Five crimped contacts slide into the nose of a car-charging connector from behind, and something must keep them there when the inlet's pins push them back, with up to 40 N in all (78 N of grip at a friction of 0.5). From the nose's axis at its flat rear face, contact bodies of 7.5 mm at ±7.85/6.8, 6.5 at 0/-10.6 and 4.5 at ±10.65/-5.6 end 0.2 mm inside that face; their crimp barrels, 5.2, 5.2 and 3.3 mm across, stand out 11 mm and have to be embedded in resin against damp. The wires are led through whatever holds the contacts before they are crimped, and a thin earth lead (AWG22) from the latch's switch runs beside the earth wire into the same crimp. The nose has holes for 2.9 mm screws at ±15.5/1 and a soft wire seal that must not back out. Inside the handle there is room 46 mm wide from 23 mm below the axis to 28 above, but a 9.4 mm post crosses at height 19, 11.5 mm behind the face; 30,000 connectors are built a year, for -30 to 50 °C.

Holding the contacts and containing the resin are both needed at the same spot, so one moulding does both: a 3.5 mm plate with a cup on its back.

The plate's holes are 0.5 mm wider than the crimp barrels but smaller than the contact bodies. For the power contacts that is 5.7 against 7.5 mm, a ledge of 0.9 mm all round. The plate also closes the seal's pocket. A small notch joins the earth contact's hole.

The cup is 38 x 27 mm inside and 11 mm deep. The barrels reach 7.5 mm into it, which leaves 3.5 mm of resin over their ends and the wires' entry. Both screw heads lie inside it as well and are covered. Its wall, 2 mm thick at the root, stiffens the plate between the screws.

The cup sits 2.3 mm below the axis; centred on it, its upper wall would run into the handle's post.

Glass-filled flame-retardant nylon suits a part that touches hot contacts. Every hole and wall lies along the mould's pull, so it needs no slides.

CAD program (FreeCAD, mm):

```python
"""Contact retainer. z runs forward along the nose's axis and y up; the nose's flat rear face is at z = -10.5."""

import math

import FreeCAD as App
import Part
from FreeCAD import Vector

BOARD_HOLE = 3.4
GRIP_END, GRIP_ANGLE = (-207, -31.5), 24
SHELL, FLANGE_T = 2.8, 3.5
HANDLE = [(*GRIP_END, GRIP_ANGLE, 21, 20, 0.6), (-193, -25, 24, 18.5, 18, 0.65), (-179, -19.5, 24, 16.5, 16.5, 0.7),
          (-164.5, -13.5, 24, 17, 17, 0.75), (-150.5, -7.5, 24, 18, 17.5, 0.75), (-136.5, -1, 23, 18.5, 17.5, 0.75),
          (-122.5, 5, 20, 19, 18, 0.75), (-108, 10, 14, 20.5, 18.5, 0.75), (-93, 11.5, 7, 21.5, 20.5, 0.8),
          (-78, 9.5, 2, 24, 23, 0.85), (-63.5, 6.5, 0, 27, 25, 0.9), (-48.5, 5, 0, 29, 26, 0.9),
          (-33.5, 4.5, 0, 29.5, 26, 0.9), (-18.5, 4.2, 0, 29.8, 26, 0.9), (-FLANGE_T, 4, 0, 30, 26, 0.9)]
LATCH_LOW = 28
SPIGOT_L = 7
RETAINER_T = 3.5
CUP = (38, 27, 12)
CUP_Y = -2.3
CUP_H = 11
PLATE_INSET = 0.8  # gap between the plate's edge and the inside of the handle
RETAINER_Z, RETAINER_SCREWS = -FLANGE_T - SPIGOT_L, [(-15.5, 1), (15.5, 1)]
SOCKETS = {"Power": dict(at=[(-7.85, 6.8), (7.85, 6.8)], pin=3.6, tube=10.3, body=7.5, fingers=5.2, tip=30, floor=6, barrel=5.2, wire=3.4, coil=0.3),
           "Earth": dict(at=[(0, -10.6)], pin=2.8, tube=9.4, body=6.5, fingers=4.4, tip=31, floor=5.5, barrel=5.2, wire=3.5, coil=0.3),
           "Signal": dict(at=[(-10.65, -5.6), (10.65, -5.6)], pin=1.5, tube=7.1, body=4.5, fingers=2.8, tip=25, floor=11.5, barrel=3.3, wire=1.7, coil=0.2)}


def shifted(places, y):
    return [(u, v + y) for u, v in places]


def arch(high, wide, full):
    """Poles (across, up) of half of a handle section."""
    side = [(0, high), (full * wide, high - wide / 50), (wide * (1.6 - full / 2), full * high)]
    return side + [(x, -y) for x, y in side[::-1]]


def bezier(poles):
    curve = Part.BezierCurve()
    curve.setPoles(poles)
    return curve.toShape()


def flange_outline(inset, z):
    _, middle, _, high, wide, full = HANDLE[-1]
    half = arch(high - inset, wide - inset, full)
    return Part.Wire([bezier([Vector(x, middle + y, z) for x, y in half]),
                      bezier([Vector(-x, middle + y, z) for x, y in half[::-1]])])


def barrel_plate(front, back, gap):
    """A plate across the inside of the handle, under the latch."""
    plate = Part.makeLoft([flange_outline(SHELL + gap, front),
                           flange_outline(SHELL + gap + 0.1, back)], True, True)
    above = Part.makeBox(100, 20, front - back + 10, Vector(-50, LATCH_LOW - 1.5, back - 5))
    return plate.cut(above)


def cup_outline(wall, z):
    """The cup's rounded rectangle, grown by wall."""
    u, v = CUP[0] / 2 - CUP[2], CUP[1] / 2 - CUP[2]
    centres = [(u, v), (-u, v), (-u, -v), (u, -v)]
    arcs = [Part.makeCircle(CUP[2] + wall, Vector(x, CUP_Y + y, z), Vector(0, 0, 1), 90 * i, 90 * i + 90)
            for i, (x, y) in enumerate(centres)]
    edges = []
    for arc, following in zip(arcs, arcs[1:] + arcs[:1]):
        edges += [arc, Part.makeLine(arc.Vertexes[-1].Point, following.Vertexes[0].Point)]
    return Part.Wire(edges)


def cup_body(wall, taper):
    base = RETAINER_Z - RETAINER_T
    tip_wall = wall - CUP_H * math.tan(math.radians(taper))
    return Part.makeLoft([cup_outline(wall, base), cup_outline(tip_wall, base - CUP_H)], True, True)


plate = barrel_plate(RETAINER_Z, RETAINER_Z - RETAINER_T, PLATE_INSET)
holes = [(place, s["barrel"] / 2 + 0.25) for s in SOCKETS.values() for place in s["at"]]
holes += [(place, 1.1) for place in shifted(SOCKETS["Earth"]["at"], -3)]  # for the switch's earth lead
holes += [(place, BOARD_HOLE / 2) for place in RETAINER_SCREWS]
for (x, y), radius in holes:
    plate = plate.cut(Part.makeCylinder(radius, RETAINER_T, Vector(x, y, RETAINER_Z - RETAINER_T)))

# The cup in which the crimps are potted also stiffens the plate
cup = cup_body(2, 1).cut(cup_body(0, -1))

result = plate.fuse(cup).removeSplitter()
Part.show(result)
```
